- Half of the housing of a drone's zoom camera, on the side driven by the tilt motor. A cover closes the other half.
- Datum: tilt axis, at the middle of the module's width, x toward the lens, y down, z along the tilt axis to the motor. The cover meets it at z = 0; its two 2.2 mm tapping screws, at x = −6 and y = ±23.4, reach 6 mm past that.
- Module: 150 g, x from −23 to 16, ±19 mm in y and z; lens 34 mm across, to x = 33. A gyro on its motor side, 8 mm in x and 12 mm in y about x = −6.5, reaches z = 21.4.
- Motor face: 28.6 mm spigot ending at z = 26, 32 mm shoulder at z = 27, M2 threads at y = ±11.5. A 2 mm loom leaves on the axis.
- Tilt must end at 35° up and 95° down. With the camera level, a fixed finger stands behind the axis, 18 to 21 mm from it, 10.5 mm wide, from z = 29 outward.
- Behind the axis, the gimbal's arm begins 35.5 mm away.
- Motor torque 0.1 N m; landings 2.5 g; rain.
- 8,000 a year.

Splitting the housing across the tilt axis lets the module drop in from the open side, and each half leaves its mould straight. PC-ABS takes impacts and gives a clean outside; walls are 1.6 mm.

The body is 47 mm long and 52 mm high. Square rear corners would swing at 37.5 mm and hit the arm. With 9 mm corners they swing at 33.8 mm and pass by 1.7 mm.

A round pad meets the motor. Its recess, 28.9 mm across and 1 mm deep, takes the spigot, and two screws pull the 2 mm floor against it from inside. The loom enters through a 5 mm hole.

Two lugs beside the pad rise to z = 32 and overlap the finger by 3 mm. They meet its corners at 18.8 mm radius, where 0.1 N m puts 5.3 N on them.

Inside, two ribs cradle the module with 0.22 mm of play a side at z = 3, where they begin, narrowing to 0.05 mm at z = 19, and short ribs hold its ends. Two bosses, 23.4 mm above and below the axis, take the cover's screws. The lens opening is 34.1 mm.

The seam is a plain butt joint, which alone would let rain in. Just before the cover is screwed on, a bead of neutral-cure silicone goes all round the seam and the lens. It is of the alkoxy kind, since oxime can crack polycarbonate, and it passes inside the two screws, because water can creep in along them. Whoever opens the housing has to cut the bead and lay a new one.

Past their 8 mm deep screw holes, solid bosses would be about 5 mm thick on a 1.6 mm wall, and would leave sink marks on the outside. So each has a slot in line with its screw, open to the outside and running from z = 10 to the motor side, where it is 2.4 mm wide. It tapers with the boss, which leaves walls of 1.6 mm, and 2 mm between slot and screw hole.

The part in CadQuery (millimetres):

```python
"""Zoom case. A bead of silicone seals its seam, on z = 0, against the cover."""

import math
import cadquery as cq

DRAFT = 1  # degrees, on the motor pad
SKIN = 1.6  # wall of the moulded covers
GLUE = 0.1  # bond line round the lens, on the diameter
PLAY = 0.1  # a side, between moulded or cast faces that slide
SIDES = (1, -1)
CLEAR = {2: 2.2, 2.5: 2.8, 3: 3.4, 4: 4.5}  # clearance holes
GM_D = 32
GM_SPIGOT = 28.6
GM_STEP = 1
GM_SCREW = 11.5
BAND_W = 18
CAMERA_PAD = 26
ROLL_RANGE = [-45, 45]
TILT_RANGE = [-95, 35]
FINGER_IN = 18
FINGER_HALF = FINGER_IN / math.tan(math.radians(ROLL_RANGE[1])) - BAND_W / 2 / math.sin(math.radians(ROLL_RANGE[1]))
TILT_LUG_ARC = 8
TILT_LUG_H = 5


class ZOOM:
    side = -1
    width = 50
    height = 52
    back = -27
    front = 20
    barrel = 42
    nose = 32
    lens = 34


MODULE_IN, MODULE_END, CASE_SCREW_X, CASE_SCREW_IN = 6, 4, -6, 2.6


def polar(radius, degrees):
    return radius * math.cos(math.radians(degrees)), radius * math.sin(math.radians(degrees))


def level(z):
    return cq.Workplane("XY", origin=(0, 0, z))


def sector(inner, outer, start, end, z0, z1, draft):
    """A piece of a ring, between two angles; all its walls narrow by the draft on their way up."""
    lean = (z1 - z0) * math.tan(math.radians(draft))
    wedge = level(z0).polyline([(0, 0), polar(1.5 * outer, start), polar(1.5 * outer, end)]).close().extrude(z1 - z0, taper=draft)
    return (
        cq.Workplane("XZ")
        .polyline([(inner, z0), (outer, z0), (outer - lean, z1), (inner + lean, z1)])
        .close()
        .revolve(360, (0, 0, 0), (0, 1, 0))
        .intersect(wedge)
    )


CUP_BORE = GM_SPIGOT + 2 * PLAY


def camera_body(camera, wall=0):
    """Half of a camera's case, or with a wall its room: x toward the lens, z from the seam along the tilt axis."""
    outline = (
        cq.Sketch()
        .rect(camera.front - camera.back - 2 * wall, camera.height - 2 * wall)
        .vertices()
        .fillet(9 - wall)
    )
    body = (
        cq.Workplane("XY", origin=((camera.back + camera.front) / 2, 0, 0))
        .placeSketch(outline)
        .extrude(camera.width / 2 - wall, taper=1.5)
        .faces(">Z")
        .edges()
        .fillet(3.5 - wall)
    )
    r = camera.barrel / 2 - wall
    barrel = (
        cq.Workplane("XY")
        .polyline([
            (0, 0),
            (0, r),
            (camera.nose - 2 - 0.4 * wall, r - 0.6),
            (camera.nose - wall - 0.3, r - 2.4 + 0.6 * wall),
            (camera.nose - wall, camera.lens / 2 - 1),
            (camera.nose - wall, 0),
        ])
        .close()
        .revolve(180, (0, 0, 0), (1, 0, 0))
    )
    pad_top = CAMERA_PAD - 2 if wall else CAMERA_PAD + GM_STEP
    pad = level(5).circle(GM_D / 2 + 0.4 - wall).extrude(pad_top - 5, taper=DRAFT)
    body = body.union(barrel).union(pad)
    if not wall:
        for tilt, way in zip(TILT_RANGE, (1, -1)):  # the lugs that meet the roll arm's finger
            face = 180 + camera.side * (way * math.degrees(math.atan(FINGER_HALF / FINGER_IN)) - tilt)
            arc = sorted((face, face + camera.side * way * TILT_LUG_ARC))
            base = camera.width / 2 - 4
            body = body.union(sector(GM_D / 2 - 0.6, FINGER_IN + 2.4, *arc, base, pad_top, 0.5))
            body = body.union(sector(GM_D / 2 + 0.5, FINGER_IN + 2.4, *arc, base, pad_top + TILT_LUG_H, 0.5))
    return body


def case_screws(camera):
    return [(CASE_SCREW_X, side * (camera.height / 2 - CASE_SCREW_IN)) for side in SIDES]


def case_slots(camera, width, start, end):
    """Round each screw of a camera's case, and out through the wall."""
    reach = 0.3 * (camera.height / 2 - CASE_SCREW_IN)
    return (
        level(start)
        .pushPoints([(x, 1.15 * y) for x, y in case_screws(camera)])
        .slot2D(reach + width, width, 90)
        .extrude(end - start, taper=0.8)
    )


camera = ZOOM

top, core = camera.width / 2, camera.width / 2 - MODULE_IN

ribs = (
    level(CAMERA_PAD)
    .pushPoints([(camera.back + 10, 0), (camera.front - 10, 0)])
    .rect(1.4, 2 * camera.height)
    .extrude(3 - CAMERA_PAD, taper=0.5)
)
module = level(0).rect(2 * camera.height, 2 * (core + 0.25)).extrude(core, taper=0.6)
stops = (
    level(top)
    .pushPoints([
        (end + outward * (MODULE_END - 1.02) / 2, y)
        for end, outward in ((camera.back + MODULE_END, -1), (camera.front - MODULE_END, 1))
        for y in (core - 6, 6 - core)
    ])
    .rect(MODULE_END - 0.98, 1.2)
    .extrude(core - 4 - top, taper=0.5)
)
inside = (
    ribs.cut(module)
    .union(stops)
    .union(case_slots(camera, 5.6, top, 0))
    .intersect(camera_body(camera, SKIN / 2))
)

half = camera_body(camera).cut(camera_body(camera, SKIN)).union(inside)
half = half.cut(cq.Workplane("YZ", origin=(camera.nose - 3, 0, 0)).circle((camera.lens + GLUE) / 2).extrude(3))
half = half.cut(level(0).pushPoints(case_screws(camera)).circle(1.85 / 2).extrude(8, taper=0.6))
half = half.cut(case_slots(camera, 2.4, top, 10))  # core the bosses past their screws, against sink marks
half = half.cut(level(CAMERA_PAD + GM_STEP).circle((CUP_BORE + 0.1) / 2).extrude(-GM_STEP, taper=3))
half = half.cut(level(CAMERA_PAD - 2).circle(5 / 2).extrude(2))
half = half.cut(
    level(CAMERA_PAD - 2)
    .pushPoints([(0, side * GM_SCREW) for side in SIDES])
    .circle(CLEAR[2] / 2)
    .extrude(2)
)

result = half
```
